We need the large gear of a spur pair in a robot's wrist. Its pinion has 21 teeth of module 1.5, is 16 mm wide and runs 83.25 mm from the wheel's axis. The pinion brings 25 N m at its peak and turns at up to 5,880 rpm, in both directions.

The wheel sits on the end of a hollow steel shaft, 44.06 mm outside and 34 inside, with 16 mm of length for it. The joint must not slip and need never come apart. Another gear turns 3 mm behind the wheel; a bearing hub stands 5 mm in front. The housing round it is 204 mm across. Everything runs in gear oil. Volume: 1,500 a year.

The centre distance fixes the teeth: 2 x 83.25 / 1.5 - 21 = 90. The wheel is as wide as its pinion, 16 mm, and its tips reach 138 mm across, well inside the housing.

At the peak the tooth force is 25 N m / 15.75 mm = 1.6 kN, about 150 MPa at the root by Lewis. That is easy for case-hardened 16MnCr5; the hard flanks are there for wear. The blank is turned, hobbed and hardened, and then its bore is ground true.

A key would cut into a shaft wall of only 5 mm. The plain 44 mm bore is shrunk on instead. With 0.06 mm of interference it holds about 300 N m at a friction of 0.12, against 25 x 90 / 21 = 107 N m. A 0.5 mm lead-in starts it on the shaft.

The body is a flat disc without hub or web, so blanks can be stacked for hobbing.

CAD program (build123d, mm):

```python
"""A4 wheel."""

import math
from build123d import *

def on_z(z, x=0, y=0, way=1):
    return Plane((x, y, z), x_dir=(1, 0, 0), z_dir=(0, 0, way))


def polar(radius, angle):
    return radius * math.cos(math.radians(angle)), radius * math.sin(math.radians(angle))


LEAD_IN = 1
BACKLASH = 0.04
SPUR_MODULE = 1.5
WHEEL_TEETH = 90
SPUR_WIDTH = 16
A4_WHEEL_BORE = 44


def turned(*profile, at=Plane.XY, rounds=None):
    """A body of revolution about the z of at, from its (radius, z) corners; rounds: {corner number: radius}."""
    with BuildPart() as part:
        with BuildSketch(Plane.XZ) as sketch:
            Polygon(*profile, align=None)
            for k, radius in (rounds or {}).items():
                fillet(sketch.vertices().sort_by_distance((*profile[k], 0))[0], radius)
        revolve(axis=Axis.Z)
    return part.part if at == Plane.XY else at * part.part


def outline(*points, radius=0):
    """A polygon with rounded corners."""
    area = sum(a[0] * b[1] - a[1] * b[0] for a, b in zip(points, points[1:] + points[:1]))
    with BuildSketch() as sketch:
        Polygon(*(points if area > 0 else points[::-1]), align=None)
        if radius:
            fillet(sketch.vertices(), radius)
    return sketch.sketch


def bore(face, d, depth, lead=LEAD_IN):
    """A flat-bottomed bore with a lead-in."""
    mouth = ((d / 2, -lead), (d / 2 + lead, 0)) if lead else ((d / 2, 0),)
    add(turned((0, -depth), (d / 2, -depth), *mouth, (0, 0), at=face), mode=Mode.SUBTRACT)


def flank(module, teeth, backlash, pressure=20, steps=4, dedendum=1.25):
    """One side of an involute tooth from root to tip, as (radius, radians from the tooth's middle)."""
    pitch, angle = module * teeth / 2, math.radians(pressure)
    base, root, tip = pitch * math.cos(angle), pitch - dedendum * module, pitch + module
    middle = (math.pi * module / 2 - backlash) / (2 * pitch) + math.tan(angle) - angle
    radii = [max(base, root) + (tip - max(base, root)) * k / steps for k in range(steps + 1)]
    side = [(r, middle - math.tan(math.acos(base / r)) + math.acos(base / r)) for r in radii]
    return [(root, middle)] * (root < base - 0.05) + side


def gear_points(module, teeth, backlash, pressure=20, steps=3, dedendum=1.25):
    side = flank(module, teeth, backlash, pressure, steps, dedendum)
    tooth = [(r, -a) for r, a in side] + side[::-1]
    return [polar(r, math.degrees(a) + 360 * k / teeth) for k in range(teeth) for r, a in tooth]


def gear(module, teeth):
    return outline(*gear_points(module, teeth, BACKLASH))


hole = A4_WHEEL_BORE

with BuildPart() as part:
    extrude(gear(SPUR_MODULE, WHEEL_TEETH), amount=SPUR_WIDTH)
    bore(on_z(SPUR_WIDTH), hole, SPUR_WIDTH, 0.5)

result = part.part
```
